These wires form one of the two crossing layers of an airless tyre, woven by hand. Four tyres a year, each with 192 evenly spaced passes in this direction.

From the axle, the tyre's outside is an arc of 114 mm radius about a circle of 293 mm radius. It continues down each wall at 85 mm radius into a straight 45 degree lip. A pass runs from lip to lip, and turns 30 degrees round the wheel between the crown and each lip's screw line. It meets 67 crossing wires, each 1.6 mm thick, going over two and under two. At the lips the woven layer lies in a 3.7 mm gap between the rim and a floating clamp ring, which 24 M4 screws at each lip then draw onto the mesh. The ends must not pull out.

The tyre carries up to 1.5 kN, flexes at every turn and runs in abrasive sand.

The tyre is a spring, so the wire is spring steel, 1.6 mm thick. It is crimped before weaving: its centre line shifts 1.95 mm between over and under. That passes a 1.6 mm crossing wire with 0.35 mm to spare, and 1.95 + 1.6 = 3.55 mm fits the 3.7 mm gap, whose last 0.15 mm the screws close before the clamp grips. The crimps also keep the crossings from sliding under load.

One wire makes four passes, so this layer of a tyre needs 48 pieces instead of 192, and has 96 loose ends instead of 384. The folds keep joined passes from pulling out singly. Their bends have a 3 mm radius, which suits passes about 7 mm apart at the lip. Passes are long and short in turn, so that each fold comes out square.

The wire is zinc plated after bending, then baked to drive out hydrogen, which would make spring steel brittle. Fatigue life under full load is still to be tested.

The part in build123d (millimetres):

```python
"""Outer wire. The solid is simplified: six-sided for a round wire, and with sharp corners where the crimps have bends of CRIMP_R."""

import functools
import math
from build123d import *

CROWN_CENTRE, CROWN_R = 293, 114  # the carcass's outside: an arc over the crown,
WALL_R, LIP_ANGLE = 85, 45  # a tighter one down the wall, then straight along the rim's lip
LIP_SCREW = 21
WIRE_END = 35.5
WIRE, FOLD_R = 1.6, 3
CRIMP, CRIMP_R = 1.95, 12  # every crossing lies in a bend: the crimp's height and radius
WIRES, PASSES, MESH_ROWS = 192, 4, 33  # passes each way, passes to a folded wire, and rows of crossings from the crown to each edge
WEAVE = 2
MESH_T = 3.7  # the clamp's gap before its screws are tightened; the mesh lies in its middle, 3.55 over the crimps
WIRE_SWEEP, TRELLIS = 30, 608  # degrees round the wheel from crown to lip screw; the wire's slant is asin(radius / TRELLIS)
WALL_TOP = CROWN_R * math.pi / 2
WALL_FOOT = WALL_TOP + WALL_R * math.radians(LIP_ANGLE)


def carcass(s, depth=0):
    """Radius and z on the tyre's section, s from the crown along the mesh and depth under its outside."""
    if abs(s) <= WALL_TOP:
        return CROWN_CENTRE + (CROWN_R - depth) * math.cos(s / CROWN_R), (CROWN_R - depth) * math.sin(s / CROWN_R)
    turn, run = (min(abs(s), WALL_FOOT) - WALL_TOP) / WALL_R, max(abs(s) - WALL_FOOT, 0)
    r = CROWN_CENTRE - (WALL_R - depth) * math.sin(turn) - run * math.cos(turn)
    return r, math.copysign(CROWN_R - WALL_R + (WALL_R - depth) * math.cos(turn) - run * math.sin(turn), s)


def wire_turn(s):
    """Degrees that a wire has gone round the wheel, s from the crown."""
    def trellis(to):
        return sum(to / math.sqrt(TRELLIS ** 2 - carcass(to * (k + 0.5) / 200)[0] ** 2) for k in range(200))
    return WIRE_SWEEP * trellis(s) / trellis(WALL_FOOT + LIP_SCREW)


@functools.cache
def mesh_row(row):
    """How far from the crown a row of crossings lies."""
    s = 50 * row
    for _ in range(12 * bool(row)):
        s = math.copysign(min(abs(s), 2 * WALL_TOP), row)
        s *= row * 180 / WIRES / wire_turn(s)
    return s


def on_carcass(s, depth, degrees):
    r, z = carcass(s, depth)
    return Vector(r, 0, z).rotate(Axis.Z, degrees)


def wire_corners(hand):
    """The corners of a wire that runs to and fro between the lips: over and under the wires of the other hand, and folded at each edge."""
    for k in range(PASSES):
        way, start = hand * (-1) ** k, (k + 0.5 - PASSES / 2) * 360 / WIRES
        fold = way * (WALL_FOOT + WIRE_END + 1.1 * (-1) ** k)  # passes are long and short in turn, so that each fold is square
        rows = [way * row for row in range(-MESH_ROWS, MESH_ROWS + 1)]
        for s, row in ((-fold, rows[0]), *((mesh_row(row), row) for row in rows), (fold, rows[-1])):
            yield on_carcass(s, (MESH_T - hand * (-1) ** (row // WEAVE) * CRIMP) / 2, start + hand * wire_turn(s))


def wire_bends(hand):
    """The wire's two ends, and between them the start, corner, end and radius of each bend."""
    corners, bends = list(wire_corners(hand)), []
    for a, b, c in zip(corners, corners[1:], corners[2:]):
        u, v = (b - a).normalized(), (c - b).normalized()
        radius = FOLD_R if u.get_angle(v) > 45 else CRIMP_R
        leg = radius * math.tan(math.acos(u.dot(v)) / 2)
        bends.append((b - u * leg, b, b + v * leg, radius))
    return corners[0], bends, corners[-1]


hand = 1

first, bends, last = wire_bends(hand)
with BuildPart() as wire:
    with BuildLine() as path:
        here = first
        for start, corner, end, radius in bends:
            if radius == FOLD_R:
                Line(here, start)
                here = TangentArc(start, end, tangent=corner - start) @ 1
            else:
                here = Line(here, corner) @ 1
        Line(here, last)
    start, corner, end, _ = bends[0]
    with BuildSketch(Plane(first, x_dir=(corner - start).cross(end - corner), z_dir=start - first)):
        RegularPolygon(WIRE / 2, 6, major_radius=False)
    sweep(path=path.line, transition=Transition.RIGHT, clean=False)

result = wire.part
```
